This gear takes drive from a ring gear in a pool cleaner's front wheel and turns the scrubbing brush 3.45 times as fast, at 110 rpm. The ring has 69 internal teeth of module 1.5 at 20 degrees, and the axes are 36.75 mm apart. Measured outboard from the flange of the brush shaft's bush, the ring's teeth begin at 1.1 mm and the wheel's web stands at 17.6 mm. The stainless shaft ends at 14.1 mm; it is 7.85 mm across with two flats 5.5 mm apart. A jammed brush loads the gear with 1.3 N m. It runs in pool water without grease, and 150,000 are made a year.

A ratio of 3.45 from 69 teeth means 20 teeth. Acetal runs in water without grease, and moulding forms teeth and flatted bore together.

The teeth are 12 mm wide. A jam puts 1.3 / 0.015 = 87 N on one tooth, and 87 / (12 x 1.5 x 0.32) = 15 MPa at its root, low for acetal. The body is cored from the outboard side, leaving a 2.2 mm rim, a 2.6 mm web and a hub, so that no thick section sinks and spoils the teeth.

The bore is 0.09 mm smaller than the shaft and 0.08 mm tighter over the flats, so the gear presses on and stays. A cone at its mouth leads the shaft in. The hub stops 0.2 mm from the bush's flange inboard, on which it may run, and 1.2 mm from the wheel's web outboard, which it clears.

The model, in build123d:

```python
"""Brush gear. z runs outboard along its axis; the face of the bush's flange is at z = -0.6."""

import math
from build123d import *

DRAFT, FINE_DRAFT = 1, 0.6  # on walls and bosses; on ribs and teeth
WHEEL_WEB = (17, 19.6)
MODULE = 1.5
PINION_TEETH = 20
BACKLASH = 0.3
GEAR_FACES = (1.5, 13.5)
SHAFT_D = 8
SHAFT_FLATS = 5.5
SIDE_WEB = (-4.4, -1.6)
CROSS_JOURNAL = SHAFT_D - 0.15


def lean(height, degrees=DRAFT):
    return abs(height) * math.tan(math.radians(degrees))


def polar(r, degrees, centre=(0, 0)):
    return centre[0] + r * math.cos(math.radians(degrees)), centre[1] + r * math.sin(math.radians(degrees))


def oblong(x0, x1, y0, y1, r=0):
    return [(x0, y0, r), (x1, y0, r), (x1, y1, r), (x0, y1, r)]


def outline(corners, inset=0.0, z=0.0):
    """A closed wire through corners (x, y, radius), moved inward by inset."""
    spots = [Vector(p[0], p[1], z) for p in corners]
    turn = math.copysign(1, sum(a.cross(b).Z for a, b in zip(spots, spots[1:] + spots[:1])))
    arcs = []
    for k, corner in enumerate(corners):
        a, b = (spots[k] - spots[k - 1]).normalized(), (spots[(k + 1) % len(spots)] - spots[k]).normalized()
        na, nb = Vector(-a.Y, a.X) * turn, Vector(-b.Y, b.X) * turn
        tip = spots[k] + (na + nb) * (inset / (1 + na.dot(nb)))
        if len(corner) < 3 or not corner[2]:
            arcs.append([tip])
            continue
        r = max(corner[2] - inset * math.copysign(1, a.cross(b).Z * turn), 0.3)
        half = math.acos(a.dot(b)) / 2
        arcs.append([tip - a * (r * math.tan(half)), tip + (b - a).normalized() * (r / math.cos(half) - r), tip + b * (r * math.tan(half))])
    edges = []
    for arc, after in zip(arcs, arcs[1:] + arcs[:1]):
        if len(arc) == 3:
            edges.append(Edge.make_three_point_arc(*arc))
        edges.append(Edge.make_line(arc[-1], after[0]))
    return Wire(edges)


def drafted(corners, z0, z1, draft=DRAFT, inset=0.0):
    """A prism with that plan at z0, which narrows toward z1 by the draft."""
    if not draft:
        return Solid.extrude(Face(outline(corners, inset, z0)), (0, 0, z1 - z0))
    return Solid.make_loft([outline(corners, inset, z0), outline(corners, inset + lean(z1 - z0, draft), z1)], ruled=True)


def post(d, z0, z1, draft=DRAFT):
    """A round boss or core pin, d across at z0, which narrows toward z1 by the draft."""
    plane = Plane((0, 0, z0), z_dir=(0, 0, z1 - z0))
    return Solid.make_cone(d / 2, d / 2 - lean(z1 - z0, draft), abs(z1 - z0), plane) if draft else Solid.make_cylinder(d / 2, abs(z1 - z0), plane)


def block(x0, x1, y0, y1, z0, z1):
    return drafted(oblong(min(x0, x1), max(x0, x1), y0, y1), z0, z1, 0)


def two_flats(d, across_flats, z0, z1):
    """A shaft end or bore with flats toward +x and -x."""
    return (post(d, z0, z1, 0) & block(-across_flats / 2, across_flats / 2, -d, d, z0, z1)).solid()


def path(spots):
    """A closed wire: a pair of points starts an arc through the second, a single point a line."""
    edges = []
    for spot, after in zip(spots, spots[1:] + spots[:1]):
        curved = len(spot) == 2 and (Vector(spot[1]) - Vector(spot[0])).cross(Vector(after[0]) - Vector(spot[0])).length > 1e-3
        edges.append(Edge.make_three_point_arc(*spot, after[0]) if curved else Edge.make_line(spot[0], after[0]))
    return Wire(edges)


def involute(teeth, addendum, dedendum, thinner, z, first=0):
    """A spur gear's outline at 20 degrees, with a tooth at the angle first."""
    r = MODULE * teeth / 2
    base, tip, root, spots = r * math.cos(math.radians(20)), r + addendum, r - dedendum, []
    unroll = lambda at: math.tan(math.acos(base / at)) - math.acos(base / at)
    half = lambda at: math.degrees(math.pi / (2 * teeth) - thinner / (2 * r) + unroll(r) - unroll(max(at, base)))
    start = max(root, base + 0.1)
    for k in range(teeth):
        at = lambda radius, side: (*polar(radius, first + k * 360 / teeth + side * half(radius)), z)
        spots += [(at(root, -1),)] * (root < start) + [(at(start, -1), at(r, -1)), (at(tip, -1),), (at(tip, 1), at(r, 1))] + [(at(start, 1),)] * (root < start) + [(at(root, 1),)]
    return path(spots)


def pinion_teeth(hub_d):
    z0, z1 = GEAR_FACES
    slope = lean(z1 - z0, FINE_DRAFT)
    teeth = Solid.make_loft([involute(PINION_TEETH, MODULE - k * slope, 1.25 * MODULE + k * slope, BACKLASH / 2 + (2 * k - 0.4) * slope, z) for k, z in enumerate(GEAR_FACES)], ruled=True)
    return teeth - (post(MODULE * (PINION_TEETH - 2.5) - 4.4, z1, z0 + 2.6) - post(hub_d, z0, z1 + 1))


z0, z1 = GEAR_FACES
with BuildPart() as gear:
    add(pinion_teeth(13))
    add([post(13, z0, SIDE_WEB[1] + 1.2), post(12.5, z1, WHEEL_WEB[0] - 1.2)])
    add([two_flats(CROSS_JOURNAL - 0.09, SHAFT_FLATS - 0.08, -2, z1 + 1), post(SHAFT_D + 0.4, z1, WHEEL_WEB[0], -DRAFT)], mode=Mode.SUBTRACT)
    add(Solid.make_cone(SHAFT_D / 2 + 0.4, SHAFT_D / 2 - 1.5, 1.9, Plane.XY.offset(SIDE_WEB[1] + 1.2)), mode=Mode.SUBTRACT)

result = gear.part
```
